This part is the cylinder and front frame of an air gripper, held by a 20 mm split clamp; x runs rearward from the jaws' pivot line, y is the opening direction. Two jaws 13 wide swing on 4 x 24 pins at y = ±8, with arms reaching x = 22.8 and rollers reaching x = 24.5 and 18 out from the axis; each jaw's 2.5 mm stop pin must be caught at x = 9.9, y = ±6.5. A split guide, 15 across with a 15.8 x 1.4 bead and a 9.9 x 10.9 nose, shoulders at x = 27.6, the piston's 12 mm stem runs through it to the rollers, the piston's seal for a 16 bore never passes x = 35.6, and a 15.94 spigot with an M17 x 0.5 thread enters at x = 74.5; pressure reaches 8 bar, one pivot pin carries up to 1.4 kN, and 3,000 bodies are needed a year.

The head must be square for the jaws and the shank round for the clamp, so 25 mm square bar of 6061-T6 is turned from both ends. The 16 mm bore leaves a 2 mm wall; 8 bar stresses it by only 0.8 x 8 / 2 = 3.2 MPa.

The jaw slot is 13.15 wide, so the cheeks steady the jaws' sides. Its rear 10 mm widens to 14.2, because the cutter's 4.2 mm corners would otherwise catch the arms. They now clear by 0.3.

Each pivot pin is pressed into both cheeks. The lower one holds only 3.8 mm of its full diameter, beside the tapered end: 700 / (4 x 3.8) = 46 MPa on the aluminium. Oblong slots, 3 x 5.5, catch the stop pins at their inner ends and let them travel outward.

The guide's seat has a groove for the bead and a 12.5 hole with corners broached to 10 x 11, which stop it turning. Two 2.5 mm vents at x = 33.8 let the front room breathe, and the seal stays 0.5 behind them. Hard anodising gives the bore its wearing surface.

CAD program (CadQuery, mm):

```python
"""Body. Nose, slotted head, collar and cylinder in one piece; the origin lies on the axis, between the pivots."""

import cadquery as cq

OVERALL, TIP_TO_PIVOT, REACH = 165, 41.5, 27
NOSE_L, COLLAR_L, SHANK_L, TAIL_PLAIN, MOUNT_L = 10, 4.2, 44.2, 41, 8
JAW_TIP = -TIP_TO_PIVOT
NOSE_X = JAW_TIP + REACH
HEAD_FRONT = NOSE_X + NOSE_L
TAIL_END = TAIL_PLAIN + MOUNT_L  # from the seam between body and tail
SEAM_X = JAW_TIP + OVERALL - TAIL_END
COLLAR_X = SEAM_X - SHANK_L
HEAD_REAR = COLLAR_X - COLLAR_L
HEAD = 25
CORNER_D, CORNER_CHAMFER = 34, 2
SIDE_BEVEL = 0.7  # on the two open sides, as long as the corner chamfer
RELIEF_D, RELIEF_X, RELIEF_CHAMFER = 30, HEAD_REAR - 14, 0.5
NOSE_D, NOSE_ROOT_R, NOSE_EDGE_R = 20, 2, 0.8
SLOT_W, SLOT_END = 13.15, 25.5  # 0.1 wider than the jaws once both are coated
WINDOW_L, WINDOW_W, WINDOW_R = 10, 14.2, 4.2  # the slot's widened end, where the rollers swing out
PIVOT_Y, PIVOT_SINK_D = 8, 5.2
STOP_SLOT_W, STOP_SLOT_L = 3, 5.5  # in both cheeks
EDGE = 0.3  # broken edges and lead-ins
ROOT_R = 0.4  # where the shank meets the collar
COLLAR_D, COLLAR_CHAMFER = 24, 1.5
COLLAR_FLAT = 11.5  # from the axis, underneath
SHANK_D = 20  # seat for a 20 mm split clamp
CLIP_D, CLIP_W, CLIP_LAND = 19, 1.3, 1.5  # groove for a DIN 471 circlip, 20 mm shaft
VENT_D, VENT_SINK_D, VENT_X = 2.5, 2.9, COLLAR_X + 3.5  # through both walls
BORE_D, BORE_X = 16, 32.5
STEM_HOLE_D = 12.5
KEY_W, KEY_H = 10, 11  # the stem's hole is broached oblong, and clocks the guide ring
GUIDE_D, GUIDE_L, GUIDE_LEAD = 15, 5, 0.5
BEAD_GROOVE_D, BEAD_GROOVE_W = 15.9, 1.6
JOINT_D = 17
JOINT_CORE_D = 16.5
JOINT_DEPTH, JOINT_CORE_DEPTH, BORE_LEAD = 7.5, 8, 0.9  # nine turns bear, about as strong as the wall round them
SPIGOT_L = 12.5
STOP_X = 10
PIN_D = 4
PIVOT_PRESS = 0.02
STROKE = 17.9  # 3.6 cm3 of air a cycle
PISTON_L = 11.5
PISTON_X = SEAM_X - SPIGOT_L
WEDGE_X = PISTON_X - PISTON_L
GUIDE_X = round(WEDGE_X - STROKE - GUIDE_L, 1)


def slot_outline():
    """The jaw slot, seen from an open side."""
    return (
        cq.Sketch()
        .push([(SLOT_END - WINDOW_L / 2, 0)])
        .rect(WINDOW_L, WINDOW_W)
        .reset()
        .vertices()
        .fillet(WINDOW_R)
        .reset()
        .push([((SLOT_END + NOSE_X - WINDOW_L) / 2, 0)])
        .rect(SLOT_END - NOSE_X, SLOT_W)
        .reset()
        .clean()
    )


step = (CORNER_D - RELIEF_D) / 2
clip = SEAM_X - CLIP_LAND

# Outside, from the seam forward to the nose
body = (
    cq.Workplane("XY")
    .moveTo(SEAM_X, 0)
    .lineTo(SEAM_X, SHANK_D / 2 - EDGE)
    .lineTo(SEAM_X - EDGE, SHANK_D / 2)
    .lineTo(clip, SHANK_D / 2)
    .lineTo(clip, CLIP_D / 2)
    .lineTo(clip - CLIP_W, CLIP_D / 2)
    .lineTo(clip - CLIP_W, SHANK_D / 2)
    .lineTo(COLLAR_X + ROOT_R, SHANK_D / 2)
    .tangentArcPoint((-ROOT_R, ROOT_R))
    .lineTo(COLLAR_X, COLLAR_D / 2 - COLLAR_CHAMFER)
    .lineTo(COLLAR_X - COLLAR_CHAMFER, COLLAR_D / 2)
    .lineTo(HEAD_REAR, COLLAR_D / 2)
    .lineTo(HEAD_REAR, RELIEF_D / 2 - RELIEF_CHAMFER)
    .lineTo(HEAD_REAR - RELIEF_CHAMFER, RELIEF_D / 2)
    .lineTo(RELIEF_X + step, RELIEF_D / 2)
    .tangentArcPoint((-step, step))
    .lineTo(HEAD_FRONT + CORNER_CHAMFER, CORNER_D / 2)
    .lineTo(HEAD_FRONT, CORNER_D / 2 - CORNER_CHAMFER)
    .lineTo(HEAD_FRONT, NOSE_D / 2 + NOSE_ROOT_R)
    .tangentArcPoint((-NOSE_ROOT_R, -NOSE_ROOT_R))
    .lineTo(NOSE_X + NOSE_EDGE_R, NOSE_D / 2)
    .tangentArcPoint((-NOSE_EDGE_R, -NOSE_EDGE_R))
    .lineTo(NOSE_X, 0)
    .close()
    .revolve(360, (0, 0, 0), (1, 0, 0))
)

# Joint, bore, guide ring seat and stem hole
bore = (
    cq.Workplane("XY")
    .polyline([
        (SEAM_X, 0), (SEAM_X, JOINT_D / 2 + EDGE), (SEAM_X - EDGE, JOINT_D / 2),
        (SEAM_X - JOINT_DEPTH, JOINT_D / 2), (SEAM_X - JOINT_DEPTH, JOINT_CORE_D / 2),
        (SEAM_X - JOINT_CORE_DEPTH, JOINT_CORE_D / 2), (SEAM_X - JOINT_CORE_DEPTH - BORE_LEAD, BORE_D / 2),
        (BORE_X, BORE_D / 2), (BORE_X - GUIDE_LEAD, GUIDE_D / 2), (GUIDE_X + BEAD_GROOVE_W, GUIDE_D / 2),
        (GUIDE_X + BEAD_GROOVE_W, BEAD_GROOVE_D / 2), (GUIDE_X, BEAD_GROOVE_D / 2), (GUIDE_X, STEM_HOLE_D / 2),
        (SLOT_END - WINDOW_R, STEM_HOLE_D / 2), (SLOT_END - WINDOW_R, 0),
    ])
    .close()
    .revolve(360, (0, 0, 0), (1, 0, 0))
)
body = body.cut(bore)

# The square of the head, bevelled at the front of its open sides
side = [(NOSE_X - 1, HEAD / 2 - SIDE_BEVEL), (HEAD_FRONT, HEAD / 2 - SIDE_BEVEL),
        (HEAD_FRONT + CORNER_CHAMFER, HEAD / 2), (SEAM_X + 1, HEAD / 2)]
square = (
    cq.Workplane("XY")
    .polyline([(x, -y) for x, y in side] + side[::-1])
    .close()
    .extrude(HEAD / 2, both=True)
)
body = body.intersect(square)

# Jaw slot, with a lead-in on both sides
body = body.cut(cq.Workplane("XZ").placeSketch(slot_outline()).extrude(HEAD, both=True))
for way in (1, -1):
    mouth = cq.Plane(origin=(0, way * (HEAD / 2 - EDGE), 0), xDir=(1, 0, 0), normal=(0, way, 0))
    body = body.cut(cq.Workplane(mouth).placeSketch(slot_outline()).extrude(2 * EDGE, taper=-45))

# Oblong seat for the guide ring's nose
body = body.cut(
    cq.Workplane("XY", origin=(SLOT_END - WINDOW_R, 0, 0))
    .box(GUIDE_X - SLOT_END + WINDOW_R, KEY_W, KEY_H, centered=(False, True, True))
)

# Each cheek: pivot holes, and the slots that limit the stop pins; a vent on the same side
slots = (
    cq.Sketch()
    .push([(STOP_X, -PIVOT_Y), (STOP_X, PIVOT_Y)])
    .slot(STOP_SLOT_L - STOP_SLOT_W, STOP_SLOT_W, angle=90)
    .reset()
)
for way in (1, -1):
    cheek = cq.Workplane(cq.Plane(origin=(0, 0, way * HEAD / 2), xDir=(1, 0, 0), normal=(0, 0, way)))
    body = (
        body.copyWorkplane(cheek)
        .pushPoints([(0, -PIVOT_Y), (0, PIVOT_Y)])
        .cskHole(PIN_D - PIVOT_PRESS, PIVOT_SINK_D, 90, depth=HEAD / 2)
    )
    body = body.cut(cheek.workplane(offset=-EDGE).placeSketch(slots).extrude(-HEAD / 2, combine=False))
    body = body.cut(cheek.workplane(offset=-EDGE).placeSketch(slots).extrude(2 * EDGE, combine=False, taper=-45))
    body = (
        body.copyWorkplane(cheek.workplane(offset=(SHANK_D - HEAD) / 2))
        .pushPoints([(VENT_X, 0)])
        .cskHole(VENT_D, VENT_SINK_D, 90, depth=SHANK_D / 2)
    )

# Flat under the collar
body = body.cut(
    cq.Workplane("XY", origin=(HEAD_REAR, 0, -COLLAR_FLAT - HEAD))
    .box(COLLAR_X - HEAD_REAR, COLLAR_D, HEAD, centered=(False, True, False))
)

result = body
```
